The pad presses cleaning tape on an MT ferrule with 16 fibres, 3.875 mm over the row, and must follow an 8° polish either way. Datum: the pad's face, x forward, z along the row.

- Ferrule: 6.4×2.5. Male ones have two 0.55 mm pins at z ±2.65, which stand out 3.3 mm and pass beside the tape.
- Tape: 4.4×0.1, coming round the face from one broad side to the other. It must not slip off sideways.
- Head: carries the pad on a knuckle along z at x −2.8, 1.1 across and 4.4 long, with a 0.6 neck behind. Its front face is at x −3.65.
- Nozzle: prongs at least 6.6 apart in z down to x −1.8, to take the ferrule's end, then narrowing to 6.2 at x −2.4. From x −4 rearward they become a throat 3.06 high in y, into which head and pad retreat by up to 2.2 mm.

Force up to 6.3 N. 200,000 a year, in dry use.

Acetal moulds finely and lets the tape slide. The face lies in the floor of the cavity, so no parting line or gate can mark it.

The face is 4.2 mm wide, to cover the row between the pins, and 2.4 mm high with 0.25 mm corners for the tape. Its sides are ramped, so that a pin slightly off centre pushes the pad over instead of catching it.

Behind the face, four ears stand up to 0.25 mm above the tape's lanes and keep the tape on. The pins pass between the ears, through gaps that widen forward because the pad swings further there.

The rear 2 mm is only 2.6 mm high. Fully retreated, the pad is in the throat up to x −1.8, 1 mm ahead of the pivot. At 8° a 2.9 mm body would reach 1.60 mm there, and the throat has 1.53; the heel reaches 1.45.

A keyhole, 1.2 mm with a 0.88 mm opening, slides onto the knuckle from the side.

The part in CadQuery (millimetres):

```python
"""Pad. Presses the tape on the ferrule, and rocks to its 8 degree polish. Four ears keep the tape on; the guide pins pass between them."""

import cadquery as cq

SNUG = 0.1
TAPE_W = 4.4
STEM_T = 2.4
THROAT = (3.06, 6.2)
LANE = TAPE_W + 0.1
RAILS = (THROAT[0] - 0.16, THROAT[1] - 0.16)
PAD_L, PAD_R, PAD_PROUD, PIN_ROOM = 3.4, 0.25, 0.35, (1.7, 1)
HEEL_L, HEEL_W = 2, 2.6  # the pad is narrower where it enters the throat, so that it still rocks there
KNUCKLE = 2.8
KNUCKLE_D = 1.1
KNUCKLE_NECK = 0.6


def block(x, y, z):
    """A box between two x, two y and two z."""
    size = [abs(v[1] - v[0]) for v in (x, y, z)]
    return cq.Workplane("XY").box(*size).translate((sum(x) / 2, sum(y) / 2, sum(z) / 2))


def both(size):
    return -size / 2, size / 2


def pin_room():
    """Between the pad's ears: wider at the front, where the pad swings further."""
    side = [(-PAD_PROUD, PIN_ROOM[0] / 2), (-KNUCKLE, PIN_ROOM[1] / 2), (-PAD_L, PIN_ROOM[1] / 2 - 0.05)]
    plan = side + [(x, -y) for x, y in reversed(side)]
    return cq.Workplane("XY").workplane(offset=LANE / 2).polyline(plan).close().extrude(1)


def keyhole(reach=LANE):
    """The pad slides sideways onto the head's knuckle."""
    neck = block((-2 * KNUCKLE, -KNUCKLE), both(KNUCKLE_NECK + 0.28), both(2 * reach))
    return (
        cq.Workplane("XY")
        .center(-KNUCKLE, 0)
        .circle((KNUCKLE_D + SNUG) / 2)
        .extrude(reach, both=True)
        .union(neck)
    )


# ramps for the guide pins
ramps = (
    cq.Workplane("XZ")
    .polyline([(-PAD_PROUD, -LANE / 2), (0, 0.15 - LANE / 2), (0, LANE / 2 - 0.15), (-PAD_PROUD, LANE / 2)])
    .close()
    .extrude(STEM_T, both=True)
)
face = block((-PAD_PROUD, 0), both(STEM_T), both(LANE)).edges("|Z and >X").fillet(PAD_R).intersect(ramps)

lanes = (
    cq.Workplane("YZ", origin=(-PAD_L, 0, 0))
    .rarray(STEM_T + 1, 1, 2, 1)
    .rect(1, LANE)
    .extrude(PAD_L - PAD_PROUD)
)
rails = (
    cq.Workplane("YZ", origin=(-PAD_L, 0, 0))
    .rect(*RAILS)
    .extrude(PAD_L - PAD_PROUD)
    .cut(lanes)
)

pad = face.union(rails)
for way in (1, -1):
    pad = pad.cut(block((-PAD_L, HEEL_L - PAD_L), (way * HEEL_W / 2, way * HEEL_W), both(2 * LANE)))
pad = pad.cut(pin_room()).cut(pin_room().mirror("XY")).cut(keyhole())

result = pad
```
